In a robot's wrist, two half shells close sideways round each joint drive. This ring joins the shells to bearing and gear. Depths are from the joint plane.

- Shells: bore 82.6 to depth 10, with a groove 85 across at depth 7–10. Four bosses, 11.5 across, at depth 17.5 and ±32 from the middle, have faces ±18.5 from the parting plane. M4 screws pass them and reach 7.5 further in.
- Bearing outer ring: 74 across, rear face at depth 6, six M3 screws on a circle of 67, ending at depth 14.
- Gear's rigid ring: face at depth 25, spigot 52.99 × 2.5, six M3 screws on a circle of 63, ending at depth 19. Grease-tight, with an O-ring 53 × 1.
- A sensor 52 across turns inside.
- Torque 12 Nm, 37 Nm at worst; tilt about 10 Nm.

Needed: 4,000 a year.

Bearing and gear have to run on one axis, so I turn this ring from 6061 and mill the rest. The front counterbore is 74 and seats the bearing. The through bore is 53, centres the gear's spigot and leaves the sensor 0.5 all round. A small step at its rear edge makes the O-ring's corner.

Outside, a tongue 3 wide and 84.96 across fills the shells' groove. It takes the tilt, so the cross screws only have to clamp. Ahead of it the ring is 79 across and passes the shells' 82.6 bore.

Behind the tongue the body is 80 across. Four corner notches give it flats 18.48 from the middle, which meet the shells' bosses with 0.02 of play. The flats end in a 30° lead-in, which here only breaks their edge: the bosses come down square on the flats as the shell closes. The M4 threads are 9 deep. They pass beside the gear's screw holes with about 1.2 of metal between.

The part in build123d (millimetres):

```python
"""Small gear housing."""

import math
from math import cos, radians, sin, tan
from typing import NamedTuple
from build123d import *

SEAT_DEPTH, CROSS_OFFSET = 10, 17.5  # from the joint gap to the seat's shoulder and to the cross screws
TONGUE, TONGUE_GRIP, TONGUE_EDGE = 3, 1.2, 0.3  # width, hold and chamfer of a drive's tongue in the groove of its shells
FLAT_LEAD = 30
LEAD = 0.5
PLAY = 0.04
PRESS = 0.02


class Flange(NamedTuple):
    """Where a pair of shells holds a drive: a tongue in a groove of diameter seat, and four cross screws into flats."""

    seat: float
    pitch: float
    flat: float
    head: float
    boss: float
    recess: float
    screw: int
    length: int

    body = property(lambda f: f.seat - 5)
    lip = property(lambda f: f.seat - 2 * TONGUE_GRIP)
    face = property(lambda f: f.flat - PLAY / 2)  # the drive's flat: it meets the boss as the tongue meets the groove's floor
    flat_end = property(lambda f: (f.pitch + f.screw) / 2 + 0.8)


NARROW = Flange(seat=85, pitch=64, flat=18.5, head=21, boss=11.5, recess=8, screw=4, length=10)
NOTCH_CORNER = 3.5
BEARING_HALF = 6
SENSOR_BACK = -13
HOUSING_BACK = -25
SCREWS = 6
RING_SCREW = 3
RING_START = 0
BEARING_START = 30  # the bearing's screws lie between those of the rigid ring
DOWEL_DIA, DOWEL_LENGTH, DOWEL_START = 4, 12, 15
BALL_WIDTH = 5
PLATE_DEPTH = 7
CLUTCH_COLLAR = 1
LINING = 0.5
DISC_BITE = 0.2
STAR_THICK = 1.8
STAR_ROOM, STAR_CLEAR = 3, 1  # from the star's back to the stator and to the rear wall
REAR_WALL = 8
SHORT_SPACER = 5
CORD = 1


class Drive(NamedTuple):
    """One size of drive. Sizes across are diameters."""

    bore: float  # crossed roller bearing
    split: float
    outside: float
    inner_circle: float
    outer_circle: float
    screw: int
    inner_screws: int
    sensor: float  # torque sensor
    window_circle: float
    window: float
    cup: float  # strain wave gear
    cup_length: float
    cup_circle: float
    cup_screw: int
    cup_screws: int
    ring: float
    ring_circle: float
    dowels: int
    ratio: int
    rim: float  # bearing plate: its thickness under the screws, and in front of the stator
    web: float
    stator: float  # frameless motor
    rotor: float
    stack: float
    lug: int  # stop pin
    lug_circle: float
    discs: int  # disc springs of the clutch, in series: number, thickness, free and fitted height
    disc: float
    disc_free: float
    disc_fitted: float

    room = property(lambda d: d.sensor + 1)
    ring_back = property(lambda d: SENSOR_BACK - d.cup_length)
    flange_front = property(lambda d: d.ring_back - d.rim)
    web_back = property(lambda d: d.ring_back - d.web)
    plate_back = property(lambda d: d.ring_back - PLATE_DEPTH)
    stator_front = property(lambda d: d.web_back - 1)
    stator_back = property(lambda d: d.stator_front - d.stack)
    star_back = property(lambda d: d.stator_back - STAR_ROOM)
    retainer_back = property(lambda d: d.star_back + STAR_THICK + LINING + d.discs * d.disc_fitted)
    disc_drawn = property(lambda d: d.disc_fitted + DISC_BITE / d.discs)
    wall_front = property(lambda d: d.star_back - STAR_CLEAR)
    collar_room = property(lambda d: d.star_back - LINING - CLUTCH_COLLAR - 0.5)
    journal_front = property(lambda d: d.wall_back + BALL_WIDTH)
    wall_back = property(lambda d: d.wall_front - REAR_WALL)
    shaft_end = property(lambda d: d.wall_back - 3.5)
    board = property(lambda d: d.wall_back - SHORT_SPACER)
    tube_end = property(lambda d: d.wall_back - 15)


SMALL = Drive(bore=38, split=57, outside=74, inner_circle=46, outer_circle=67, screw=3, inner_screws=6, sensor=52, window_circle=32, window=3,
              cup=44, cup_length=19, cup_circle=22, cup_screw=3, cup_screws=6, ring=70, ring_circle=63, dowels=0, ratio=80, rim=4, web=PLATE_DEPTH, stator=50, rotor=29, stack=14,
              lug=3, lug_circle=69, discs=3, disc=0.35, disc_free=1, disc_fitted=0.6)  # 80 to 90 N within 0.45 of the fitted height: 0.45 Nm, and 33 to 37 Nm at the joint
X = Vector(1, 0, 0)
Z = Vector(0, 0, 1)


def rod(start, way, dia, length, draft=0):
    """A cylinder, or a cone that widens by draft."""
    plane = Plane(start, z_dir=way)
    return Solid.make_cone(dia / 2, dia / 2 + length * tan(radians(draft)), length, plane) if draft else Solid.make_cylinder(dia / 2, length, plane)


def prism(plane, corners, length, radius=0):
    """An outline on a plane, extruded along its normal."""
    with BuildPart() as part:
        with BuildSketch(plane) as outline:
            Polygon(*corners, align=None)
            if radius:
                fillet(outline.vertices(), radius)
        extrude(amount=length, dir=plane.z_dir)
    return part.part.solid()


def circle_of(dia, count, start=0):
    return [(dia / 2 * cos(a), dia / 2 * sin(a)) for a in (radians(start + 360 * k / count) for k in range(count))]


def polar(radius, angle):
    return circle_of(2 * radius, 1, angle)[0]


def corners_of(width, length):
    return [(i * width / 2, j * length / 2) for i, j in ((1, 1), (-1, 1), (-1, -1), (1, -1))]


def broken(corners, size=LEAD):
    """An outline (radius, z), clockwise, with its outside corners chamfered."""
    points = []
    for before, corner, after in zip(corners[-1:] + corners, corners, corners[1:] + corners[:1]):
        a, b = Vector(before) - Vector(corner), Vector(after) - Vector(corner)
        shorter = min(a.length, b.length)
        cut = round(min(size, 0.4 * shorter, shorter - 0.5), 2)
        if a.cross(b).Z > 0 and corner[0] > 0 and cut >= 0.2:
            points += [(round(p.X, 4), round(p.Y, 4)) for p in (Vector(corner) + way.normalized() * cut for way in (a, b))]
        else:
            points.append(corner)
    return points


def stepped(front, outside, inside=None, size=LEAD):
    """The outline of a round piece. outside, inside: its steps from the front face, as (diameter, z at which the step ends)."""
    walk = lambda steps: [p for (dia, end), start in zip(steps, [front, *(z for _, z in steps)]) for p in ((dia / 2, start), (dia / 2, end))]
    return broken(walk(outside) + walk(inside or [(0, outside[-1][1])])[::-1], size)


def turned(outline):
    with BuildPart() as part:
        with BuildSketch(Plane.XZ):
            Polygon(*outline, align=None)
        revolve(axis=Axis.Z)
    return part.part


def bores(spots, dia, start, end):
    """Holes along z, from one level to another."""
    return [rod((x, y, start), Z * (end - start), dia, abs(end - start)) for x, y in spots]


def drilled(blank, *holes):
    with BuildPart() as part:
        add(blank)
        for group in (group for group in holes if group != []):
            add(group, mode=Mode.SUBTRACT)
    return part.part


def thread_depth(flange):
    return flange.length - (flange.head - flange.flat) + 1.5


def notch_wall(flange):
    """Where a flat ends, leaving room for the shell's boss beside the cutter's corner."""
    return (flange.pitch - flange.boss) // 2 - NOTCH_CORNER


def flange_features(flange, start, end, turn=0):
    """The four flats that the shells' bosses bear on, and the threads for the cross screws."""
    reach, level = flange.seat / 2, math.copysign(CROSS_OFFSET, end)
    flats, threads = [], []
    for i, j in corners_of(2, 2):
        corners = [(i * x, j * y) for x, y in ((flange.face, notch_wall(flange)), (reach + 9, notch_wall(flange)), (reach + 9, reach + 9), (flange.face, reach + 9))]
        lead = [(i * (flange.face + x), j * (flange.flat_end + y)) for x, y in ((0, 0), polar(6, 90 + FLAT_LEAD), (3, 6), (3, 0))]
        flats += [prism(Plane.XY.offset(min(start, end)), outline, abs(end - start), radius) for outline, radius in ((corners, NOTCH_CORNER), (lead, 0))]
        threads.append(rod((i * flange.flat, j * flange.pitch / 2, level), X * -i, flange.screw, thread_depth(flange)))
    return [[tool.rotate(Axis.Z, turn) for tool in group] for group in (flats, threads)]


def ring_spots(d):
    return circle_of(d.ring_circle, SCREWS, RING_START)


def outer_spots(d):
    return circle_of(d.outer_circle, SCREWS, BEARING_START)


def dowel_spots(d):
    return circle_of(d.ring_circle, d.dowels, DOWEL_START)


HOUSING_THREAD = 9.5


def gear_housing_outline(d, flange):
    outside = [(d.outside + 5, TONGUE - SEAT_DEPTH), (flange.seat - PLAY, -SEAT_DEPTH), (flange.body, HOUSING_BACK)]
    inside = [(d.outside, -BEARING_HALF), (d.split + 2, -BEARING_HALF - 1), (d.room, HOUSING_BACK + 0.8 * CORD), (d.room + 2.8 * CORD, HOUSING_BACK)]
    return stepped(-0.5, outside, inside, TONGUE_EDGE)


d = SMALL
flange = NARROW
turn = 0

result = drilled(turned(gear_housing_outline(d, flange)), *flange_features(flange, -SEAT_DEPTH, HOUSING_BACK, turn),
               bores(outer_spots(d), d.screw, -BEARING_HALF, -BEARING_HALF - HOUSING_THREAD), bores(ring_spots(d), RING_SCREW, HOUSING_BACK, HOUSING_BACK + HOUSING_THREAD),
               bores(dowel_spots(d), DOWEL_DIA - PRESS, HOUSING_BACK, HOUSING_BACK + DOWEL_LENGTH / 2 + 1))
```
